Two of these per car, 800 a year, join a sliding steering nut to the arms of the front wheels. The pivots are 51.5 mm apart. At the nut, a 3 mm shoulder screw turns in the nut's own lug and ends in an M2 thread 2.5 mm long, which must be fixed in this part. At the wheel's arm, the part itself swings by 17.6 degrees each way on a fixed 3 mm shoulder screw with a 3 mm long shoulder. The second car link's pivot on the nut is only 7 mm from this one, in the same plane. Push and pull reach 60 N if one wheel jams. The car is used indoors.

A flat bar is enough, since both pivots are parallel. It is laser cut from 2.5 mm 6061, then one hole is reamed to 3 mm and the other tapped M2; tumbling takes off the burrs.

The thickness suits both ends. It takes the whole 2.5 mm of M2 thread, and leaves 0.5 mm of play on the 3 mm shoulder, so a tight screw cannot clamp the joint.

The ends are 5.8 mm across. With pivots 7 mm apart, neighbouring ends then clear each other by 1.2 mm. Beside the 3 mm hole, (5.8 − 3) x 2.5 = 7 mm² remains, so 60 N gives under 9 MPa. The waist is 3.8 mm wide and would buckle only above 1 kN, far from any load here.

The part in CadQuery (millimetres):

```python
"""Link."""

import cadquery as cq

KINGPIN_X = 55
LINK_X = 3.5
LINK_T = 2.5
LINK_L = KINGPIN_X - LINK_X

link = (
    cq.Workplane("XY")
    .moveTo(LINK_L / 2, 0)
    .rect(LINK_L, 3.8)
    .extrude(LINK_T)
    .pushPoints([(0, 0), (LINK_L, 0)])
    .circle(5.8 / 2)
    .extrude(LINK_T)
    .moveTo(0, 0)
    .circle(2 / 2)
    .cutBlind(LINK_T)
    .moveTo(LINK_L, 0)
    .circle(3 / 2)
    .cutBlind(LINK_T)
)

result = link
```
